Cone-shaped ears close the two side openings of a robot's head.
- Head: 3 mm ABS shell, cut flat on each side. The cut edge is a ring, 95 mm inside and 110 mm outside. The shell is a front and a back half, which meet across the middle of the ring. The ear is glued to the front half only, so that the back half can come off.
- The ear must centre itself in the ring while the adhesive sets, and cover the cut edge.
- Nothing is mounted in it. It takes knocks from passing guests and must have no sharp tip.
- Painted silver with the head, so the surface must be smooth.
- One shape has to serve left and right.
- 400 a year, with little money for tools.

The ear needs a smooth outside, a locating ring inside and a thin wall. Forming from sheet can't give the ring, and 400 prints a year would all need sanding. It is moulded in ABS. Because it is round but for eight small ribs inside, the cavity and core can be turned, which keeps the mould cheap, and one mould serves both sides.

The cone stands 51 mm out from a 110 mm base that matches the head's cut edge. Its tip is blunt and rounded. Walls are mostly 2 to 2.5 mm, and the sides taper above a 1 mm straight rim, so it leaves the mould freely.

A hollow spigot, just under 94 mm across, reaches 6 mm into the head, with a little under 1 mm of room all round. Adhesive goes on the front half of the ring only. A plain spigot is too loose to centre the ear, which could set nearly 1 mm off and leave as much of the cut edge bare on one side. So eight evenly spaced ribs run along its outside, 1 mm wide and 0.7 mm high where they pass the ring, which leave less than 0.3 mm of play. They are notches cut into the turned core. They run down to the groove's floor and get lower toward the spigot's end, so they leave the mould freely and enter the ring easily. Both halves of the head must be held together while the adhesive sets, as the front one alone doesn't keep the ear from slipping back. A groove between spigot and rim keeps the wall even there. A solid rim would sink and show through the paint.

The part in CadQuery (millimetres):

```python
"""Ear."""

import math
import cadquery as cq

WALL = 3
HEAD_R = 132
EAR_X, EAR_R, EAR_LENGTH, EAR_WALL, EAR_SPIGOT = 120, 55, 51, 2.5, 6
RIBS, RIB_W = 8, 1  # on the spigot, to centre the ear in the head's ring


def ear_sections():
    """Outside and inside of the ear, as radius and height over the head's side."""
    spigot = math.sqrt((HEAD_R - WALL) ** 2 - EAR_X ** 2) - 0.5
    outside = [(EAR_R, 0), (EAR_R, 1), (EAR_R - 3, 9), (48, 11), (23, 46), (14, EAR_LENGTH), (0, EAR_LENGTH)]
    inside = [(0, EAR_LENGTH - EAR_WALL), (13.3, EAR_LENGTH - EAR_WALL), (21.3, 44), (spigot - 2.6, 12), (spigot - 2.2, -EAR_SPIGOT), (spigot - 0.2, -EAR_SPIGOT), (spigot, 7), (EAR_R - 4.8, 7), (EAR_R - 2.4, 0)]
    return outside, inside


outside, inside = ear_sections()
section = cq.Sketch().polygon(outside + inside + outside[:1])
for corner, r in ((outside[2], 2.5), (outside[3], 2), (outside[4], 8), (outside[5], 10), (inside[1], 7.5), (inside[2], 5.5), (inside[3], 3), (inside[6], 0.7), (inside[7], 0.7)):
    section = section.reset().vertices(cq.selectors.NearestToPointSelector((*corner, 0))).fillet(r)
section.reset()
part = cq.Workplane("XZ").placeSketch(section).revolve(360, (0, 0, 0), (0, 1, 0))

spigot = inside[6][0]
rib = (  # tapered to leave the mould, and sunk into the groove's floor
    cq.Workplane("XZ")
    .polyline([(spigot - 1, -EAR_SPIGOT), (spigot + 0.4, -EAR_SPIGOT), (spigot + 0.9, 8), (spigot - 1, 8)])
    .close()
    .extrude(RIB_W / 2, both=True)
)
for k in range(RIBS):  # half a pitch away from the joint of the head's halves
    part = part.union(rib.rotate((0, 0, 0), (0, 0, 1), (k + 0.5) * 360 / RIBS))

result = part
```
